A servo motor's front ball bearing sits in an aluminium end cover, flush with the cover's rear boss. Something must keep it there when the shaft is pushed inward.

Requirements, from the flush face and the shaft axis:
- hold the bearing's outer ring, 35 mm outside, against 90 N of rearward thrust;
- stay clear of the turning inner ring, about 21.5 mm across, and a 19 mm shaft collar;
- use three M2.5 threads at radius 21.5 mm, at 90, 210 and 330°; the screw heads are 1.4 mm high;
- fit inside a 54 mm bore; live windings begin 4.2 mm behind the face, and the paper that insulates them at 3.86 mm;
- work at about 120 °C.

Quantity: 20,000 a year.

A flat ring does the job, so one stroke of a compound die makes it from DC01 sheet. Zinc protects the cut edges.

The 30 mm bore overlaps the bearing's outer ring by 2.5 mm and stays more than 4 mm from the inner one. The outside is 50 mm: about 2 mm of metal beyond each 2.9 mm screw hole, and 2 mm of air to the housing.

The sheet is 1.21 mm thick. Each third of the ring carries 30 N over 45 mm between screws. As a simple beam that is 30 x 45 / 8 = 169 N mm on a section of 10 x 1.21 mm, or roughly 70 MPa, about half of what the steel bears before it yields. With the screw heads the stack is 2.61 mm high, which leaves 1.25 mm to the insulating paper and 1.59 mm to the windings.

CAD program (CadQuery, mm):

```python
"""Bearing retainer."""

from math import cos, radians, sin
import cadquery as cq

M25_CLEAR = 2.9
RETAINER_D, RETAINER_BORE, RETAINER_T, RETAINER_R = 50, 30, 1.21, 21.5


def polar(r, angle):
    return r * cos(radians(angle)), r * sin(radians(angle))


RETAINER_SCREWS = [polar(RETAINER_R, a) for a in (90, 210, 330)]

result = (
    cq.Workplane("XY")
    .circle(RETAINER_D / 2)
    .circle(RETAINER_BORE / 2)
    .pushPoints(RETAINER_SCREWS)
    .circle(M25_CLEAR / 2)
    .extrude(RETAINER_T)
)
```
